- Link in the line on which a cave robot hangs. It also carries a lamp below a sheet-metal shade.
- Datum: the shade's underside, z = 0, up positive.
- Shade: 1.2 mm sheet, 34.4 mm hole. A tether head, 40 mm across, clamps it from above; its inner thread M34 x 1 runs from z = 2.7 to 10.2.
- Below: an 8 mm tube, M8 x 1, comes up to z = -23 and bears on its end. Its last 2.5 mm are 6.6 mm across, its bore is 4 mm.
- Lamp board: 27.6 mm disc, its back at z = -36, M2 screws at (±9.5, 0), 4 W of heat.
- Lamp globe: a 28.2 mm mouth, 5 mm high, from z = -36 up.
- On top, at z = 9, stands a 32.8 mm radio unit. Its leads, one of 2.4 and two of 0.8 mm, run down into the tube.
- Load: 270 N.
- 5 a year.

All neighbours share one axis, so this is a single turned piece of 6061, from bar a little over 40 mm. Aluminium also draws the lamp's 4 W away from the board, whose back lies flat on it.

From below, a plate of 28 x 6 mm carries the board and fits the globe's mouth. Its two M2 holes go right through. A 14 mm waist follows, plunged with a grooving tool. Round the tube's thread it bears 270 N / 104 mm² = 2.6 MPa, so the waist could be slim. The neck is weakest above it, in the 3 mm floor between the waist and the 24 mm well. Taken as a cantilever of 5 mm, 44 mm wide round the waist, this bends at 6 x 270 N x 5 mm / (44 mm x (3 mm)²) = 20 MPa; 6061-T6 yields at about 240.

The top flange is 40 mm wide, like the head, and 3 mm thick. The shade is clamped between the two. The M34 x 1 thread above it takes the load into the head.

The socket for the tube is 13 mm deep. Its last 2 mm are left plain at 7 mm for the tube's nose, which bears on the floor. A 5 mm bore passes the leads, and a 24 mm well at the top gives them room to gather under the radio unit.

The part in build123d (millimetres):

```python
"""Lamp neck. Z is up, and the brief's datum, the shade's underside, lies at z = 385 (SHADE_TOP)."""

import math
from build123d import *

CHAMFER = 0.3
FINE = 1  # pitch of all fine threads


def turned(start, outside, inside=()):
    """Outer and inner corners (diameter, z) of a turned piece from its steps (diameter, up to z, chamfer, chamfer at its upper end)."""
    def corners(steps, way):
        points, begin = [], start
        for k, (d, end, *size) in enumerate(steps):
            for z, other, sense in ((begin, k - 1, 1), (end, k + 1, -1)):
                rise = way * (d - steps[other][0]) / 2 if 0 <= other < len(steps) else 1
                c = min(size[0 if sense > 0 else -1] if size else CHAMFER, rise) if d else 0
                points += [(d - 2 * way * c, z), (d, z + sense * c)][::sense] if c > 0 else [(d, z)]
            begin = end
        return [p for k, p in enumerate(points) if k == 0 or math.dist(p, points[k - 1]) > 1e-6]
    return corners(outside, 1), corners(inside or [(0, outside[-1][1])], -1)


TETHER_D = 8
SHADE_TOP = 385
HEAD_D = 40
HEAD_THREAD = 34
NECK_START, NECK_D, NECK_PLATE, NECK_PLATE_TOP, NECK_FLANGE, NECK_END, WELL_D = 349, 14, 28, 355, SHADE_TOP - 3, SHADE_TOP + 9, 24
LAMP_HOLES = [(9.5, 0), (-9.5, 0)]
LATCH_WAY = 5
STEM_COLLAR = 278
STEM_END = 291
SOCKET_DEPTH = STEM_END - STEM_COLLAR
PENDANT_HIGH = NECK_START + SOCKET_DEPTH
SOCKET_UNTAPPED = 2
LAMP_NECK = turned(NECK_START, [(NECK_PLATE, NECK_PLATE_TOP), (NECK_D, NECK_FLANGE), (HEAD_D, SHADE_TOP), (HEAD_THREAD, NECK_END, 0.6)],
                   [(TETHER_D, PENDANT_HIGH - SOCKET_UNTAPPED, 0), (TETHER_D - FINE, PENDANT_HIGH, 0), (LATCH_WAY, SHADE_TOP, 0), (WELL_D, NECK_END, 0)])


def half_section(outline):
    """The face that is revolved about Z."""
    outer, inner = outline
    return Face(Wire.make_polygon([(d / 2, 0, z) for d, z in outer + inner[::-1]]))


with BuildPart() as neck:
    revolve(half_section(LAMP_NECK), Axis.Z)
    with Locations(*[(x, y, NECK_START) for x, y in LAMP_HOLES]):
        Hole(2 / 2, 7)

result = neck.part
```
